- Job: end piece on a corner leg of a seabed frame. It leads slings and loads that are lowered beside the frame away from the leg's flat top.
- Sits on: a steel cap, 100 × 100 mm and 10 mm thick, centred on the leg. The cap's top is the datum, and the piece stands upright on it.
- Room: nothing above or beside it limits its height.
- Loads: knocks from the side; no steady load.
- Environment: salt water to 3,000 m, so no sealed hollow that the sea could crush.
- Needed: 8 a year.

The piece needs a smooth taper, and it must survive knocks and 300 bar. A solid one has no cavity to seal or flood, so I turn it from S355 bar, which also welds to the cap without trouble. At about 5 kg and eight a year, a hollow fabrication would save little steel and add seams.

The foot is 80 mm across and leaves 10 mm of cap all round for the weld. A 3 mm chamfer at its edge gives the weld a root. The first third of the 200 mm height stays cylindrical. Above that it tapers to 20 mm, about 13 degrees from the axis on each side, so a rope slides off. The tip is left flat, because a sharp one would cut slings. With no radius, the rim of that flat would be a sharp corner of about 103 degrees, and it could cut them too. So I round it to 5 mm, which leaves 12 mm of flat.

The part in CadQuery (millimetres):

```python
"""Guide cone."""

import cadquery as cq

CONE_D = 80
CONE_H = 200
TIP_R = 5  # rounds the tip's rim, which would cut slings if it were sharp

result = (
    cq.Workplane("XZ")
    .moveTo(0, 0)
    .lineTo(CONE_D / 2 - 3, 0)
    .lineTo(CONE_D / 2, 3)
    .lineTo(CONE_D / 2, CONE_H / 3)
    .lineTo(10, CONE_H)
    .lineTo(0, CONE_H)
    .close()
    .revolve(360, (0, 0, 0), (0, 1, 0))
    .faces(">Z")
    .edges()
    .fillet(TIP_R)
)
```
